The last gear stage of a robot's shoulder is planetary, and this is its planet.

- It runs between a sun of 30 teeth and a fixed ring of 66 teeth, both of module 1 with a 20 degree pressure angle.
- Six planets stand evenly on 8 mm steel pins, 24 mm from the sun's axis.
- A composite bush of 8 x 10 x 12 mm is pressed into each and turns on the pin.
- Between the carrier and the bronze worm wheel, which turns with the sun and keeps the planets on their pins, there is 12.2 mm of length. The ring's teeth cover 9.5 mm of it.
- The output carries 165 N m, in both directions, at up to 14 degrees a second. It often holds that load at rest.
- The chamber is greased and sealed.
- A year's robots need 600.

Sun and ring leave one tooth count: (66 - 30) / 2 = 18. The tips are then 20 mm across, and neighbours 24 mm apart clear each other by 4 mm.

Each pin carries 165 / (6 x 0.024) = 1,146 N, half of it from each mesh. On teeth this small, 573 N gives a contact pressure of about 1 GPa, which soft steel would not bear for long. So I hob the gear from 16MnCr5 and case-harden it to 60 HRC, 0.25 mm deep. The core stays tough for the reversing load.

The gear is 12 mm wide, the most that the gap allows with 0.2 mm of play. The bush then sees 1,146 / (8 x 12) = 12 MPa.

The bore is 10 mm, ground after hardening so that the bush sits true to the teeth. 2.75 mm of steel remains under the tooth roots. The teeth are cut slightly thin for backlash.

The model, in CadQuery:

```python
"""Planet gear."""

from math import acos, cos, degrees, pi, radians, sin, tan
import cadquery as cq

PLANET_TEETH = 18
PLANET_PIN = 8
TOOTH_THIN = 0.05
PLANET_Z = -20
PLANET_TOP = -8
EASE = 0.3


def polar(r, angle):
    return r * cos(radians(angle)), r * sin(radians(angle))


def half_tooth(module, teeth, r, shift=0, thin=0.1):
    """Half the angle that an involute tooth of 20 degrees takes at the radius r; thin is its share of the backlash, in modules."""
    pitch = module * teeth / 2
    base = pitch * cos(radians(20))
    involute = lambda r: tan(acos(base / r)) - acos(base / r)
    return degrees((pi / 2 - thin + 2 * shift * tan(radians(20))) / teeth + involute(pitch) - involute(max(r, base)))


def gear(module, teeth, z0, z1, thin=0.1):
    """Spur teeth with radial flanks below the base circle, one of them on +x."""
    pitch = module * teeth / 2
    root, tip = pitch - 1.25 * module, pitch + module
    low = pitch * cos(radians(20))
    middle = (low + tip) / 2
    half_low, half_middle, half_tip = [half_tooth(module, teeth, r, thin=thin) for r in (low, middle, tip)]

    profile = cq.Workplane("XY", origin=(0, 0, z0)).moveTo(*polar(root, -half_low))
    for k in range(teeth):
        a = 360 * k / teeth
        profile = (
            profile.lineTo(*polar(low, a - half_low))
            .threePointArc(polar(middle, a - half_middle), polar(tip, a - half_tip))
            .threePointArc(polar(tip, a), polar(tip, a + half_tip))
            .threePointArc(polar(middle, a + half_middle), polar(low, a + half_low))
            .lineTo(*polar(root, a + half_low))
            .threePointArc(polar(root, a + 180 / teeth), polar(root, a + 360 / teeth - half_low))
        )
    return profile.close().extrude(z1 - z0)


bore = PLANET_PIN + 2

wheel = gear(1, PLANET_TEETH, PLANET_Z, PLANET_TOP, TOOTH_THIN)
wheel = wheel.cut(
    cq.Workplane("XY", origin=(0, 0, PLANET_Z)).circle(bore / 2).extrude(PLANET_TOP - PLANET_Z)
)

# both rims of the bore, the only edges centred on the axis
result = wheel.edges(
    cq.selectors.BoxSelector((-1, -1, PLANET_Z - 1), (1, 1, PLANET_TOP + 1))
).chamfer(EASE)
```
